- Lift-out basket that keeps at least 2 litres of solids out of a dirty-water tank. 2,000 a year.
- Datum: centre line; y rearward, z up.
- Tank mouth: x = ±100, y = 35 to 181, corners R 12, rim at z = 654. The lid's seal lies on the rim from 7 outside the mouth; the lid's underside is 3.5 above the rim.
- Tank floor, inside: z = 364.
- Water and air arrive under a hood on the lid: 44 wide, centred on x = 71, from y = 74 to 174, down to z = 636.5. It must pass into the basket. It is open below, and the inlet pipe, 32 outside, ends in it at x = 71, y = 152, z = 640.
- An air filter stands behind y = 124, from x = -99 to 41.
- The inlet pipe's bore is 616 mm²; the basket must drain faster than that feeds it.
- Emptied by hand, rinsed with a hose; detergent and grit.

A deep basket that is knocked out and rinsed daily should be tough and shed dirt, so I mould it in PP with 2 mm walls. All sides taper 1° downward: it leaves the mould easily, and so does the dirt.

It fills the mouth's width with 0.6 to spare on each side, and its rear wall stands at y = 122, 2 before the air filter. The floor is at z = 470. Below the notch it holds about 191 × 79 × 161 mm = 2.4 litres.

A rim 2 thick hangs it on the tank's mouth at the front and sides. It reaches only 5.5 out, so the seal, which starts at 7, closes outside it.

The rear wall has a notch, 49 wide at the top, down to z = 633, through which the lid's hood enters.

With the notch alone, the basket would miss part of the dirt: between its rear wall and the inlet pipe the open hood leaves a gap of 14, through which solids drop into the tank. So a shelf 2 thick, its top at z = 633, runs from the notch's lower edge back to y = 175. It is 46 wide, as the notch is there, and has a hole of 36 for the pipe. The ring round this hole is only 4.5 wide at its narrowest and would bend when the basket is knocked out, so the shelf's edge is turned down, 8 deep. The air still gets out through the gaps of 3.5 under the hood and 2 round the pipe, together about 640 mm².

The floor has 21 slots of 56 × 3. Their 3,490 mm² are over five times the inlet pipe's bore, so it still drains when partly covered.

CAD program (CadQuery, mm):

```python
"""Strainer."""

import cadquery as cq

NOTCH_DRAFT = 3  # at a notch in a moulded wall the core shuts on the cavity
TANK_NECK_Z = 654
MOUTH_HALF = 100
MOUTH_Y = (35, 181)
PIPE_X = 71
PIPE_Y = 152
STRAINER_HALF = MOUTH_HALF - 0.6
STRAINER_Y = (MOUTH_Y[0] + 0.6, 122)
STRAINER_Z = 470
SHELF_Z = TANK_NECK_Z - 21  # top face, level with the notch's lower edge
SHELF_REAR = 175


def plan(half, front, rear, r_front, r_rear, z=0):
    """A rectangle about the centre line, with rounded front and rear corners."""
    outline = (
        cq.Sketch()
        .rect(2 * half, rear - front)
        .vertices("<Y")
        .fillet(r_front)
        .reset()
        .vertices(">Y")
        .fillet(r_rear)
        .reset()
    )
    return cq.Workplane("XY", origin=(0, (front + rear) / 2, z)).placeSketch(outline)


def tub(half, front, rear, r_front, r_rear, z0, z1, draft, inset=0, edge=0):
    """A drafted block on a rounded rectangle at z0, which narrows toward z1."""
    outline = plan(half - inset, front + inset, rear - inset, r_front - inset, r_rear - inset, z0)
    solid = outline.extrude(z1 - z0, taper=draft)
    if edge:
        solid = solid.faces(">Z" if z1 > z0 else "<Z").edges().fillet(edge)
    return solid


def strainer_form(inset):
    return tub(STRAINER_HALF, *STRAINER_Y, 11.5, 11.5, TANK_NECK_Z + 2, STRAINER_Z + inset, 1, inset, 5 - inset)


def strainer_mouth():
    return tub(
        24.5, STRAINER_Y[1] - 14.5, STRAINER_Y[1] + 9, 2, 2, TANK_NECK_Z + 3, TANK_NECK_Z - 21, NOTCH_DRAFT
    ).translate((PIPE_X - 0.5, 0, 0))


def strainer_shelf():
    """Catches what falls from the lid's hood behind the rear wall."""
    return tub(23, STRAINER_Y[1] - 10, SHELF_REAR, 3, 20, SHELF_Z, SHELF_Z - 8, 1).translate((PIPE_X - 0.5, 0, 0))


def shelf_hollow():
    """Leaves the shelf 2 thick, with its edge turned down; it widens downward, to leave the mould."""
    return tub(21.1, STRAINER_Y[1], SHELF_REAR - 1.9, 3, 18.1, SHELF_Z - 9, SHELF_Z - 2, 1).translate(
        (PIPE_X - 0.5, 0, 0)
    )


rim = tub(MOUTH_HALF + 5.5, MOUTH_Y[0] - 5.5, STRAINER_Y[1] - 12, 17, 3, TANK_NECK_Z + 2, TANK_NECK_Z, 0)
pipe_hole = cq.Workplane("XY", origin=(PIPE_X, PIPE_Y, SHELF_Z - 3)).circle(18).extrude(4)  # 2 to spare round the inlet pipe
slots = (
    cq.Workplane("XY", origin=(0, sum(STRAINER_Y) / 2, STRAINER_Z - 1))
    .rarray(8, 1, 21, 1)
    .slot2D(56, 3, 90)
    .extrude(4)
)

result = (
    strainer_form(0)
    .union(rim)
    .union(strainer_shelf())
    .cut(strainer_form(2))
    .cut(strainer_mouth())
    .cut(shelf_hollow())
    .cut(pipe_hole)
    .cut(slots)
)
```
